Under the parcel compartment of a service robot lie its circuit boards. Technicians reach them through an opening in the compartment's floor, 276 mm wide and 144 mm from front to back, with 8 mm corners. Please design the cover.

The floor is a 4 mm steel plate and can be tapped wherever you need. The compartment's side walls stand 300 mm apart, centred on the opening. A shelf above leaves 10 mm at its lowest edge. A soft rubber seal, 1.5 mm thick, goes between cover and floor and should be squeezed to about 1.25 mm. Spilt drinks must stay out. Nothing stands on the cover, but a hand may lean on it.

The side walls decide where the screws go. Between the opening's edge and a wall there are only 12 mm, too little for a seal with screws in it. So the lid laps the floor by 9 mm at the sides, without screws, and by 16 mm at front and back, with three M4 screws along each. Their holes lie 8 mm from the opening and 8 mm from the lid's edge, so the seal has rubber on both sides of them.

That makes a plate of 294 x 176 mm with 8 mm corners, 3 mm clear of each wall. It is laser-cut 2 mm aluminium sheet, flat and without bends. On the squeezed seal its top lies 3.25 mm above the floor. With 2.2 mm screw heads it stays well under the shelf.

With the brief's 1.5 mm seal, the lid does not keep spilt drinks out. The sides are worst, for they run 160 mm between screws. To squeeze soft solid rubber by a sixth on a 9 mm lap takes about 20 N per mm, since dry faces keep so thin a strip from spreading. Under as little as 1.5 N per mm, a 60 mm wide strip of this sheet would bow by over 4 mm. Even at front and back, where the screws are 110 mm apart, it would bow by 0.4 mm, more than the whole squeeze of 0.25 mm. So the sheet gives way and the rubber stays slack. A thicker plate is no cure. Even 5 mm steel would leave only about 0.04 mm of squeeze at the middle of each side, less than the unevenness of lid and floor.

The seal must become soft closed-cell sponge rubber, 3 mm thick and squeezed to 2 mm at the screws. At about 35 kPa it pushes with only 0.3 N per mm, which leaves roughly 0.5 mm of squeeze at the middle of each side, and more between the screws at front and back. Sponge this soft holds up each screw with only about 70 N, and a tightened M4 pulls with over 1000 N and would crush it flat. So each screw also needs a metal spacer sleeve, 2 mm long and 8 mm across, in a hole through the seal, which leaves 4 mm of sponge on both sides of it. The lid's top then lies 4 mm above the floor and the screw heads reach 6.2 mm, still under the shelf's 10 mm.

The lid's plate is the same for either seal. But the sponge is thicker than the brief's seal and is squeezed further, so the lead engineer has to decide on it, and the seal's designer has to draw it. Until then the lid can leak at the sides, and between the screws at front and back.

The part in CadQuery (millimetres):

```python
"""Bay lid."""

import cadquery as cq

CLEAR = {3: 3.4, 4: 4.5, 5: 5.5, 6: 6.6, 8: 9}  # clearance holes for screws
LID, LID_R, LID_SCREWS = (294, 176, 2), 8, [(x, y) for x in (-110, 0, 110) for y in (-80, 80)]

lid = (
    cq.Workplane("XY")
    .box(*LID, centered=(True, True, False))
    .edges("|Z")
    .fillet(LID_R)
    .faces(">Z")
    .workplane(origin=(0, 0, 0))
    .pushPoints(LID_SCREWS)
    .hole(CLEAR[4])
)

result = lid
```
